- The lever turns a link's push and pull into the swing of a wiper shaft.
- Shaft: a hardened straight knurl, 13.9 mm over its crests, below an 18 mm shoulder that bears on the lever's front face.
- Ball joint: its centre is 58 mm from the shaft's axis and 9 mm in front of the lever. Its stud has a 9.2 mm shank and a 14 mm collar.
- Behind: a nylon thrust washer, 24 mm outside and 13 mm bore, runs on the rear face. It lies on the fixed bearing sleeve. A spring and a clip at the shaft's rear end draw the shoulder, lever and washer against the sleeve, with 0.3 mm of end play.
- Around the ball, a rubber lip of 21 mm diameter rubs on the front face.
- Torque: 10 N m at each wipe for 1.5 million wipes, 48 N m when the motor stalls, 74 N m with one blade frozen at park. It must not slip on the shaft.
- Under the cowl, with water and salt. Yearly need: 100,000.

A flat arm does this job, so it is pierced and blanked from 5 mm S355 in a progressive die, tumbled and zinc plated. Only the shaft's hole is reamed, because the press fit depends on it.

That hole is 13 mm, and the knurl's teeth cut 0.45 mm into it. With the lever home against the shoulder, a ring punch sinks a groove 0.6 mm deep round the hole in the rear face. This drives metal under the ends of the teeth, but it doesn't lock the lever: that comes off to the rear, where the shaft is a plain 12 mm journal with nothing for this metal to catch on. The knurl's grip holds the lever, and the thrust washer lets it creep no more than about 0.3 mm from the shoulder. The groove isn't needed for this and can be dropped.

The arm is 22 mm wide with round ends, which gives the 21 mm lip a full face to rub on. Beside the teeth, 4 mm stays on each side. In-plane bending there gives 249 MPa at 74 N m, against a yield of 355; twist is to be tested. A 9.2 mm hole takes the stud, and a 5 mm hole lies 44.5 mm from the shaft.

The model, in CadQuery:

```python
"""Lever. Drawn staked on its shaft."""

import cadquery as cq

LEVER_R = 58
JOURNAL_D = 12
KNURL_D, KNURL_PITCH, KNURL_Z = 13.9, 1.6, (0.6, 1.2)  # the lever's seat: a straight knurl to DIN 82, over its crests, and its lead-in
KNURL_BLANK = KNURL_D - KNURL_PITCH / 2  # the teeth are rolled up from this diameter, at which they are drawn plain
LEVER_W, LEVER_T, LEVER_HOLE, LEVER_HOLE_AT = 22, 5, 5, 44.5
LEVER_BORE = 13  # the knurl's 26 teeth cut 0.45 deep into this hole
STAKE_R, STAKE_W, STAKE_DEPTH = 7.8, 1.2, 0.6  # a ring punch drives the lever's metal under the ends of the shaft's teeth
SINGLE = dict(rivet=9.2)


def revolved(corners):
    """A round solid from its half section (r, z)."""
    return cq.Workplane("XZ").polyline(corners).close().revolve(360, (0, 0, 0), (0, 1, 0))


def lever_blank():
    return (
        cq.Workplane("XY")
        .pushPoints([(LEVER_R / 2, 0)])
        .slot2D(LEVER_R + LEVER_W, LEVER_W)
        .pushPoints([(0, 0)])
        .circle(LEVER_BORE / 2)
        .pushPoints([(LEVER_HOLE_AT, 0)])
        .circle(LEVER_HOLE / 2)
        .pushPoints([(LEVER_R, 0)])
        .circle(SINGLE["rivet"] / 2)
        .extrude(LEVER_T)
    )


result = (
    lever_blank()
    .union(revolved([(JOURNAL_D / 2, 0), (KNURL_BLANK / 2, 0), (KNURL_BLANK / 2, KNURL_Z[1]), (JOURNAL_D / 2, KNURL_Z[0])]))
    .cut(revolved([(STAKE_R - STAKE_W / 2, 0), (STAKE_R + STAKE_W / 2, 0), (STAKE_R, STAKE_DEPTH)]))
)
```
